When a work light is packed away, its folded mast has to stay in its channel while the case is carried, even upside down, and come out with a pull of less than 50 N, not counting the hinge's friction. The mast weighs 14 N at this place and ends here in a nylon cylinder, 29 mm across and 44 long, that comes in from above. Measured from its axis, the seat is a flat 23 below, 66 wide and 22 long, with a pilot hole for one 4.2 mm screw under the axis, 9 from one end. Two keys stand 1.5 mm up from the seat at 22 mm to each side, 2.9 wide and 23 long, along the mast. The channel's walls are 43 to each side. The place is open to rain and mud, and 5,000 are needed a year.

The grip has to spring thousands of times without a metal part that rusts, so I mould the clip in acetal. Two jaws, 3.4 thick and 22 wide, follow the 29 mm cylinder and wrap 28 degrees past its widest point. That leaves a mouth of 25.6 mm, and each jaw gives way by 1.7 mm. Over a free length of about 27 mm the strain is 1.5 x 3.4 x 1.7 / 27² = 1.2 percent, and only while the mast passes. I estimate 35 N to open the jaws, or 49 N with the mast's weight, to be tested.

A stiff U stands round the jaws with a gap of 1.6 mm, so a knock can't bend them far. Its thick sides are cored from one end to 2.4 mm walls. One screw goes down the middle, with its head sunk below the mast. Two slots underneath fit over the keys, so the clip can't turn on that screw.

The model, in CadQuery:

```python
"""Mast clip. Drawn from the axis of the folded mast: a stiff U with two sprung jaws."""

import math
import cadquery as cq

CLIP_W = 66
CLIP_L = 24
CLIP_FOOT = 23
CLIP_KEY = 22
JAW_W, JAW_T, JAW_WRAP = 22, 3.4, 28
CAP_D = 29


def tan(degrees):
    return math.tan(math.radians(degrees))


def polar(radius, degrees):
    return radius * math.cos(math.radians(degrees)), radius * math.sin(math.radians(degrees))


def mirrored(half):
    return half + [(-x, y, r) for x, y, r in reversed(half)]


def outline(plan):
    """The wire of a plan, with its corners rounded."""
    bends = []
    for a, b, c in zip(plan[-1:] + plan[:-1], plan, plan[1:] + plan[:1]):
        p, r = cq.Vector(*b[:2]), b[2]
        u, v = (p - cq.Vector(*a[:2])).normalized(), (cq.Vector(*c[:2]) - p).normalized()
        half = u.getAngle(v) / 2
        bends.append((r, p - u * (r * math.tan(half)), p + (v - u).normalized() * (r * (1 / math.cos(half) - 1)), p + v * (r * math.tan(half))))
    wire = cq.Workplane("XY").moveTo(bends[-1][3].x, bends[-1][3].y)
    for r, start, middle, end in bends:
        wire = wire.lineTo(start.x, start.y)
        if r:
            wire = wire.threePointArc((middle.x, middle.y), (end.x, end.y))
    return wire.close()


def both_ways(plan, half, draft=1):
    return outline(plan).extrude(half, taper=draft).mirror("XY", union=True)


def post(d, y0, y1, draft=1):
    """A round core pin, d across at y0, that grows toward y1."""
    h = y1 - y0
    return cq.Workplane(obj=cq.Solid.makeCone(d / 2, d / 2 + h * tan(draft), h, cq.Vector(0, y0, 0), cq.Vector(0, 1, 0)))


r, x, z, w = CAP_D / 2, CLIP_W / 2, CLIP_L / 2, JAW_W / 2

jaws = (
    cq.Workplane("XZ")
    .polyline([(r, 0), (r + 0.15, -w), (r + JAW_T - 0.15, -w), (r + JAW_T, 0), (r + JAW_T - 0.15, w), (r + 0.15, w)])
    .close()
    .revolve(180 + 2 * JAW_WRAP, (0, 0, 0), (0, 1, 0))
    .rotate((0, 0, 0), (0, 0, 1), -180 - JAW_WRAP)
)
lead_in = both_ways([(*polar(r + 0.2, JAW_WRAP - 1), 0.3), (*polar(r + JAW_T - 0.3, JAW_WRAP - 8), 0.3), (17, 12.3, 0.7), (15.4, 12.8, 0.7)], w - 0.2, 0.6)
clip = (
    jaws.union(lead_in)
    .union(lead_in.mirror("YZ"))
    .union(both_ways(mirrored([(5.8, -21, 0), (5.8, -15, 0), (3, -15.8, 0)]), 6.5))
    .union(both_ways(mirrored([(x, -CLIP_FOOT, 1.5), (x, 21, 1.5), (19.5, 21, 1), (19.5, -20.2, 16)]), z))
)

# cored from behind
pocket = (
    outline([(11, -20.7, 0.8), (17.5, -20.7, 1), (19.5, -19.1, 1), (24.5, -19.1, 1), (26.5, -20.7, 1), (x - 2.4, -20.7, 1),
             (x - 2.4, 18.6, 1), (21.9, 18.6, 1), (21.9, -12.4, 10)])
    .extrude(CLIP_L - 2.4, taper=0.7)
    .translate((0, 0, -z))
)
clip = clip.cut(pocket).cut(pocket.mirror("YZ"))

key_end = 3.4 + 2 * z * tan(0.7)
key = cq.Workplane("XY").rect(3.4, 3.4).workplane(offset=z).rect(key_end, key_end).loft()
for side in (-CLIP_KEY, CLIP_KEY):
    slot = key.translate((side, -CLIP_FOOT, 0))
    clip = clip.cut(slot).cut(slot.mirror("XY"))

result = clip.cut(post(8.6, -20, 45)).cut(post(4.6, -CLIP_FOOT - 1, -19))
```
